- Lies under a server's 2 mm system board, behind the processor socket, and keeps the board from bowing under the heat sink.
- Datum: the socket's centre; x across, y along. The socket covers 66 x 84 mm; the processor's lid presses over 68 mm of y.
- Four heat sink screws at (±28, ±53) each pull up with 73 N, all the time.
- Four more screws at (±12, ±47) hold the processor's frame.
- All eight go into M3 self-clinching standoffs, 10 mm long and 5.4 mm across, which rise from this part through the board.
- The gap between board and chassis floor is 4 mm. Solder tails of the memory sockets begin beyond x ±60.
- Needed: 20,000 a year.

Four corners pull up with 300 N in total, 75 N each once the film below is on, while the socket pushes down in the middle, so this is a plate in bending. I use 2 mm galvanised steel, 80 x 120 mm, with a 0.1 mm film on top, which leaves 1.9 mm of air above the floor. It is blanked flat and tumbled, so that no burr cuts into the board. Bare steel pressed against the board would have only solder mask between it and the live copper and vias under the socket. So the film is polyester, glued to the upper face after clinching, with the same window and 6 mm holes for the standoffs. It lets the standoffs end 0.1 mm lower above the board. The processor's frame flexes by that much, and the heat sink's springs, pressed by 4.6 mm instead of 4.5 mm, pull with 75 N a screw instead of 73 N.

The eight holes are 5.3 mm, 0.1 mm under the standoffs, which clinch in. The outer ones keep 4.3 mm of steel to the plate's edge.

A window of 40 x 46 mm leaves the board's underside free in the middle. It also makes the weakest section: 40 mm of width remains. If the plate took the whole load alone, 150 N x 36 mm over a section modulus of 26.7 mm³ gives about 200 MPa. The board carries a share, but this steel grade has no guaranteed yield point, so flatness under load is to be tested.

CAD program (FreeCAD, mm):

```python
"""Backplate."""

import FreeCAD as App
import Part
from FreeCAD import Vector

CLINCH, WIDE_STANDOFF = 0.1, 5.4  # a self-clinching part is so much larger than its hole
PLATE_T = 2  # steel alone; a 0.1 mm insulating film is glued to its upper face
FRAME_SCREWS = [(x, y) for x in (-12, 12) for y in (-47, 47)]
SINK_SCREWS = [(x, y) for x in (-28, 28) for y in (-53, 53)]
SINK_SIZE = (80, 120, 5)


def rounded_plate(length, width, radius):
    box = Part.makeBox(length, width, PLATE_T, Vector(-length / 2, -width / 2, 0))
    upright = [e for e in box.Edges if e.BoundBox.ZLength > PLATE_T / 2]
    return box.makeFillet(radius, upright)


plate = rounded_plate(*SINK_SIZE[:2], 5)
window = rounded_plate(40, 46, 4)
screw_holes = [
    Part.makeCylinder((WIDE_STANDOFF - CLINCH) / 2, PLATE_T, Vector(x, y, 0))
    for x, y in FRAME_SCREWS + SINK_SCREWS
]

result = plate.cut(window).cut(Part.makeCompound(screw_holes))
Part.show(result)
```
